- Lid over the cable junction in the side of a welding robot's turret; taken off to reach the leads.
- Datum: lower rear screw. First number forward, second up, in mm.
- M5 threads in the cast face: (0, 0), (88, 0), (154, 78), (74, 92), (0, 92).
- Opening to be closed: corners at (10, 30), (98, 30), (138, 74), (138, 82), (10, 82).
- The flat face reaches 7 to 8 mm beyond the outer screws.
- No load but a knock from a tool or a workpiece.
- Spatter and grinding dust outside, IP54. A bead of sealing compound goes under the lid.
- 400 a year.

Nothing here needs depth or a bend, so a flat blank is enough: S235, laser-cut, tumbled and powder coated. Steel stands spatter better than a plastic lid would.

The outline follows the five screws 7 to 9 mm outside their centres and matches the cast face. Its front lower edge slopes as the opening does. At least 17 mm of land remains between the opening and the lid's edge for the sealing compound.

The screws are at most about 102 mm apart. Over that span 2 mm of steel lies flat on the bead and shrugs off a knock.

The holes are 5.5 mm, which takes up the casting's drilling error. The corners are rounded to 8 mm, since people work close to them.

The model, in build123d:

```python
"""Turret cover. Here x runs to the rear and y up; the brief's datum, the lower rear screw, lies at (24, 222). The outer face is z = 0."""

import math
from typing import NamedTuple
from build123d import *

X, Y, Z = Vector(1, 0, 0), Vector(0, 1, 0), Vector(0, 0, 1)
CUT = Mode.SUBTRACT
LEAD_IN = 0.5
PITCH = {3: 0.5, 4: 0.7, 5: 0.8, 6: 1, 8: 1.25, 10: 1.5, 12: 1.75, 14: 1.5, 16: 2, 32: 1.5}
CLEAR = {3: 3.4, 4: 4.5, 5: 5.5, 6: 6.6, 8: 9, 10: 11, 12: 13.5, 16: 18}
GAUGE = 6
JUNCTION_X = -180
JUNCTION_COVER, COVER_T = [(-68, 214), (-138, 296), (-138, 321), (32, 321), (32, 214)], 2


class Holes(NamedTuple):
    """Drilled holes that start at the points and run along way. Kinds: plain, through, tap, tap through, ream, ream through."""
    points: list
    way: Vector
    d: float
    depth: float
    kind: str = "through"


class Seat(NamedTuple):
    """A round, flat-bottomed bore or spot face. A fit has a lead-in; cored is the hole that the casting already has."""
    at: Vector
    way: Vector
    d: float
    depth: float
    fit: bool = False
    cored: float = 0


class Notch(NamedTuple):
    """A milled notch for the zero gauge. It is sunk along way, and its middle runs from at by run."""
    at: Vector
    way: Vector
    run: Vector
    depth: float


def facing(at, way):
    across = Y if abs(way.X) > 0.9 else X
    return Plane(origin=at, x_dir=across - way * across.dot(way), z_dir=way)


def outline(points, plane=Plane.XY, radius=0):
    """A face through the points. Its corners take the radius, or the third number of their point."""
    turns = []
    for before, point, after in zip(points[-1:] + points[:-1], points, points[1:] + points[:1]):
        r, corner = point[2] if len(point) > 2 else radius, Vector(*point[:2])
        u, v = ((Vector(*p[:2]) - corner).normalized() for p in (before, after))
        half = math.acos(u.dot(v)) / 2
        turns.append([corner + u * (r / math.tan(half)), corner + (u + v).normalized() * (r / math.sin(half) - r), corner + v * (r / math.tan(half))] if r else [corner])
    edges = []
    for turn, following in zip(turns, turns[1:] + turns[:1]):
        if len(turn) > 1:
            edges.append(Edge.make_three_point_arc(*turn))
        if (following[0] - turn[-1]).length > 1e-6:
            edges.append(Edge.make_line(turn[-1], following[0]))
    return plane * Face(Wire(edges))


def pull(face, way, length, draft=0, mode=Mode.ADD):
    """Extrudes the face along way, narrowing by the draft."""
    return extrude(face if face.normal_at().dot(way) > 0 else -face, amount=length, taper=draft, mode=mode)


def spin(profile, at=Vector(), way=Z, mode=Mode.ADD):
    """Revolves (radius, height) points about way."""
    plane = facing(at, way)
    return revolve(outline(profile, Plane(at, plane.x_dir, -plane.y_dir)), Axis(at, way), mode=mode)


def tap_drill(d):
    return round(d - PITCH[d] + 0.01, 1)


def machine(features):
    """Cuts seats and notches into the part that is being built, and then all holes."""
    holes = []
    for f in features:
        if isinstance(f, Notch):
            r, end = GAUGE / 2, f.run.length + GAUGE / 2
            pull(outline([(-r, -r), (end, -r), (end, r), (-r, r)], Plane(f.at, f.run, f.way), r), f.way, f.depth, mode=CUT)
            continue
        r = f.d / 2
        if isinstance(f, Seat):
            mouth = [(r + LEAD_IN, 0), (r, LEAD_IN)] if f.fit else [(r, 0)]
            spin([(0, 0), *mouth, (r, f.depth), (0, f.depth)], f.at, f.way, CUT)
            continue
        end = [(r, f.depth), (0, f.depth + (0 if "through" in f.kind else 0.6 * r))]
        if f.kind == "tap":
            core, floor = tap_drill(f.d) / 2, f.depth + 3 * PITCH[f.d]
            end = [(r, f.depth), (core, f.depth), (core, floor), (0, floor + 0.6 * core)]
        hole = spin([(0, 0), (r, 0), *end], mode=Mode.PRIVATE)
        holes += [facing(p, f.way).location * hole for p in f.points]
    if holes:
        add(holes, mode=CUT)


JUNCTION_SCREWS = [Vector(JUNCTION_X, y, z) for y, z in ((-64, 222), (-130, 300), (-50, 314), (24, 314), (24, 222))]


def plate(face, thick, *features):
    with BuildPart() as piece:
        pull(face, Z, thick)
        machine(features)
    return piece.part


def flat(points, plane):
    return [Vector(*tuple(plane.to_local_coords(p))[:2]) for p in points]


JUNCTION_PLANE = Plane.YZ.offset(JUNCTION_X - COVER_T)

result = plate(outline(JUNCTION_COVER, radius=8), COVER_T, Holes(flat(JUNCTION_SCREWS, JUNCTION_PLANE), Z, CLEAR[5], COVER_T))
```
